Pruning shears turn on this stud. Measured down from the underside of a cap that screws on its top, the stack is 0.05 mm of play, a 3 mm blade with an 8 mm bore, a 4 mm hook plate, a 1 mm washer and an M5 lock nut 5 mm high. The cap has an M5 thread and is 7 mm high. Only the blade may turn on the stud: if the hook turned on it too, the nut would work loose. The hook's hole can be punched to any shape that fits within 8.05 mm. The owner must be able to tighten the nut by 0.4 mm as the plates wear. The side load reaches 2 kN, the joint is greased, and 200,000 are needed a year.

The blade needs a smooth round bearing and the hook a grip that cannot turn, so one journal does both. It is 7.95 mm across and 6.6 mm long. Two flats, 6 mm apart, on its lower 4 mm key it in the hook and hold the stud while the nut is set. The round part above them carries 2 kN on 7.95 x 2.6 mm, or about 97 MPa.

The journal ends 0.45 mm short of the hook's underside. The nut can therefore follow 0.4 mm of wear before the washer meets steel. A 1.2 mm chamfer leads the journal into the hook.

M5 threads run from both ends. The upper one finishes flush with the cap, and the lower one passes 1 mm through the nut. Each stops one pitch short of the journal, so it can be rolled.

The stud is cold formed from 23MnB4 with its flats, hardened, ground on the journal and zinc plated.

CAD program (CadQuery, mm):

```python
"""Pivot stud. The journal's upper shoulder is z = 0, and its lower end has a lead-in. Both threads stop one pitch short of it."""

import cadquery as cq

MID = 9.5  # middle plane of the handles, above the floor on which the shears lie; TOP and SHEAR are measured from it
TOP = 8  # flat faces of the handles' heads
SHEAR = 1.5  # the plane in which blade and hook slide
BLADE_T = 3
HOOK_T = 4
BLADE_CEILING = SHEAR + BLADE_T
THREAD, THREAD_PITCH = 5, 0.8  # ISO metric M5
THREAD_BLANK = THREAD - 0.65 * THREAD_PITCH
CAP_H = 3.3
TIP_CHAMFER, DIMPLE_D, DIMPLE_H = 0.5, 2, 0.5
BORE, BORE_PLAY, END_PLAY = 8, 0.05, 0.05
KEY_AF = 6
KEY_LEAD = 1.2
DOME_GAP = 0.2
TAKE_UP = 0.4  # the flats begin this far inside the blade and end this far inside the hook, so that the nut can follow the wear
BOSS_T, JOURNAL_L = TOP - BLADE_CEILING, BLADE_T + HOOK_T - TAKE_UP
NECK_H = BOSS_T + DOME_GAP
STUD_TOP, STUD_END = NECK_H + CAP_H, -MID - BLADE_CEILING - END_PLAY
STUD_THREADS = [(THREAD_PITCH, STUD_TOP), (STUD_END, -JOURNAL_L - THREAD_PITCH)]

stud = (
    cq.Workplane("XY")
    .circle((BORE - BORE_PLAY) / 2)
    .extrude(-JOURNAL_L)
    .faces("<Z")
    .edges()
    .chamfer(KEY_LEAD)
)
flats = (
    cq.Workplane("XY", origin=(0, 0, TAKE_UP - BLADE_T))
    .pushPoints([(0, (KEY_AF + BORE) / 2), (0, -(KEY_AF + BORE) / 2)])
    .rect(2 * BORE, BORE)
    .extrude(-HOOK_T)
)
stud = stud.cut(flats)

for size, low, high in [(THREAD_BLANK, STUD_END, STUD_TOP), *[(THREAD, *span) for span in STUD_THREADS]]:
    stud = stud.union(cq.Workplane("XY", origin=(0, 0, low)).circle(size / 2).extrude(high - low))

stud = stud.faces("<Z or >Z").edges().chamfer(TIP_CHAMFER)
dimple = cq.Solid.makeCone(0, DIMPLE_D / 2, DIMPLE_H, pnt=cq.Vector(0, 0, STUD_TOP - DIMPLE_H))
stud = stud.cut(cq.Workplane(obj=dimple))

result = stud
```
